- Carries the thrust of a clamp's air piston to its toggle: 626 N up at 5 bar, 750 N at 6 bar. It also forms half of the opening-angle setting.
- Datum: piston's top face, z up, at the widest setting (mm).
- A setting spindle M8 × 1 stands 72 mm up from the piston. Turning it must move the rod up to 52.6 mm away from the piston, with the thread still fully engaged.
- Bush and U-cup seal of 14 mm bore, sliding 63 mm each stroke. Both are pushed over the rod's lower end at assembly.
- Rod head above: face at z 74.9, thread M12 × 1, 11.5 deep. Its mouth is bored 12.2 × 2.7 for an O-ring 10.5 × 1, with a lead-in that widens it to 12.8 at the face and is 1.1 deep. The joint is tightened to 25 N m.
- Dry air below, grease above; 3 million cycles.
- 800 a year.

The setting has to fit inside the rod's own length, so the rod is a sleeve. The lowest 16 mm is tapped M8 × 1, and above that the bore opens to 8.5 mm to let the spindle pass. With the rod 52.6 mm out, the thread ends at 68.6 mm, still below the spindle's tip at 72.

It is turned from 42CrMo4, ground to 13.91 mm and hard chromed for the seal. The lower end tapers by 0.45 mm a side over 1.2 mm, so that the seal's lips ride up without being cut.

The stud is M12 × 1 and 10 mm long. Its O-ring groove, 10.6 mm in diameter, lies behind a 1.2 mm land and also serves as thread relief. The wall there is the weakest section, 31 mm². Tightening to 25 N m pulls about 12 kN through it, 390 MPa before torsion, which rules out plain mild steel.

CAD program (CadQuery, mm):

```python
"""Piston rod. Hollow: it is the threaded sleeve that the spindle runs in."""

from math import asin, cos, degrees, radians, sin, sqrt, tan
import cadquery as cq

SHAFT_X, SHAFT_Z = -28.5, 100
CRANK = 25
LINK = 24.2
PAST_CENTRE = 0.25
OPENING = 120
SHUT_ANGLE = degrees(asin((-SHAFT_X - sqrt(LINK**2 - PAST_CENTRE**2)) / CRANK))


def crank_pin(opened):
    angle = radians(SHUT_ANGLE + opened)
    return SHAFT_X + CRANK * sin(angle), SHAFT_Z + CRANK * cos(angle)


def cross_pin_z(opened):
    x, z = crank_pin(opened)
    return z - sqrt(LINK**2 - x**2)


CRANK_PIN_X, CRANK_PIN_Z = crank_pin(0)
PIN_Z = CRANK_PIN_Z + PAST_CENTRE
STROKE = PIN_Z - cross_pin_z(OPENING)
CAP_H = 13
BARREL_H = 75.3
SEAM = 0.2  # gap between the cylinder's barrel and the clamp's head
SPIGOT = 0.7
ROD_D = 14
ROD_PLAY = 0.09
PISTON_T = 9.5
SPINDLE_D = 8
ROD_NUT_L = 16
ROD_STUD_D = 12
ROD_STUD_L = 10
STUD_LAND = 1.2
STUD_GROOVE_D = 10.6
STUD_GROOVE_W = 1.5
ROD_EDGE = 0.1  # small, so that the rod's shoulder bears on 19 mm2 round the lead-in
BUMPER = 0.5
CAP_Z = -SEAM - BARREL_H - CAP_H
PISTON_Z = CAP_Z + CAP_H + SPIGOT + BUMPER + STROKE
ROD_HEAD_L = 51.5
ROD_L = PIN_Z - ROD_HEAD_L - PISTON_Z - PISTON_T

ROD, ROD_END = ROD_D - ROD_PLAY, ROD_L + ROD_STUD_L
ROD_PROFILE = [(ROD - 0.9, 0), (ROD, 1.2), (ROD, ROD_L - ROD_EDGE), (ROD - 2 * ROD_EDGE, ROD_L), (ROD_STUD_D, ROD_L), (ROD_STUD_D, ROD_END - 0.6), (ROD_STUD_D - 1.2, ROD_END)]
STUD_GROOVE = ROD_L + STUD_LAND  # also the thread's relief; the O-ring goes over the thread on a sleeve
HOLLOW_D = SPINDLE_D + 0.5
DRILL_POINT = 140
ROD_HOLLOW = [
    (HOLLOW_D, ROD_END),
    (HOLLOW_D, ROD_NUT_L),
    (SPINDLE_D, ROD_NUT_L - (HOLLOW_D - SPINDLE_D) / 2 / tan(radians(DRILL_POINT / 2))),
    (SPINDLE_D, 0),
]

rod = (
    cq.Workplane("XZ")
    .polyline([(d / 2, z) for d, z in ROD_PROFILE + ROD_HOLLOW])
    .close()
    .revolve(360, (0, 0), (0, 1))
)
groove = (
    cq.Workplane("XY", origin=(0, 0, STUD_GROOVE))
    .circle(ROD_D / 2)
    .circle(STUD_GROOVE_D / 2)
    .extrude(STUD_GROOVE_W)
)

result = rod.cut(groove)
```
